Each folding propeller blade swings on a pin between two aluminium plates, and at 5,400 rpm the 11 g blade pulls on it sideways with about 320 N. From the floor of a straight-sided pocket in the lower plate, 7.1 mm wide, 11.4 long and 0.7 deep, the pin passes 0.8 mm of plate, a wave washer 0.5 mm high when fitted, a 0.3 mm friction washer, the 3 mm blade root and another 0.3 mm washer, and then enters a seat 1.5 mm deep in the upper plate; all bores are 5 mm or slightly more. An M3 screw from above must lock it without changing the washers' squeeze, in rain, on 800 pins a year.

The screw must clamp hard while the blade still turns, so the pin itself has to be the stop. From head to end it measures 0.8 + 0.5 + 0.3 + 3 + 0.3 + 1.5 = 6.4 mm. The screw draws its end onto the floor of the upper seat, and the wave washer keeps its height at any torque.

The shank is 4.96 mm, a running fit in 5 mm. With the M3 thread through it, 12.2 mm² is left; in double shear 320 N gives 13 MPa, and bending between the plates about 40 MPa. Stainless 303 carries that, resists rain and cuts cleanly.

The head is a hexagon, 7 mm across flats and 0.7 high. It lies flush in its pocket and keeps the pin from turning while the screw is tightened. Turned from 7 mm hexagon bar, it needs no milling.

The model, in FreeCAD:

```python
"""Blade pivot. Its screw draws it solid onto the floor of its seat in the upper plate, so the wave washer alone sets the blade's friction.
z = 0 is the head's outer face, 0.7 mm below the pocket's floor, and z points up to the screw. BELL_FACE, UPPER_Z, ROOT_Z and LOWER_Z are heights in the assembly; only their differences count here."""

import math
import FreeCAD as App
import Part
from FreeCAD import Vector

BELL_FACE = -21.5
UPPER_T = 2.5
LOWER_T = 1.5
ROOT_T = 3
WASHER_T = 0.3
UPPER_Z = BELL_FACE - UPPER_T
ROOT_Z = UPPER_Z - WASHER_T - ROOT_T
WAVE_H = 0.5  # wave washer as fitted
LOWER_Z = ROOT_Z - WASHER_T - WAVE_H - LOWER_T
PIVOT_D = 5
PIVOT_HEAD = (7, 0.7)
PIVOT_SEAT = (5, 1.5)
PIVOT_L = UPPER_Z + PIVOT_SEAT[1] - LOWER_Z - PIVOT_HEAD[1]


def ring(d, count):
    return [Vector(d / 2 * math.cos(a), d / 2 * math.sin(a), 0) for a in (math.radians(360 * k / count) for k in range(count))]


def hexagon(flats):
    return ring(flats / math.cos(math.pi / 6), 6)


(flats, height), shank = PIVOT_HEAD, PIVOT_D - 0.04
corners = hexagon(flats)
head = Part.Face(Part.makePolygon(corners + corners[:1])).extrude(Vector(0, 0, height))
body = Part.makeCylinder(shank / 2, PIVOT_L - 0.1, Vector(0, 0, height))
tip = Part.makeCone(shank / 2, (shank - 0.2) / 2, 0.1, Vector(0, 0, height + PIVOT_L - 0.1))
bore = Part.makeCylinder(3 / 2, height + PIVOT_L)
pivot = head.multiFuse([body, tip]).cut(bore).removeSplitter()

result = pivot
Part.show(result)
```
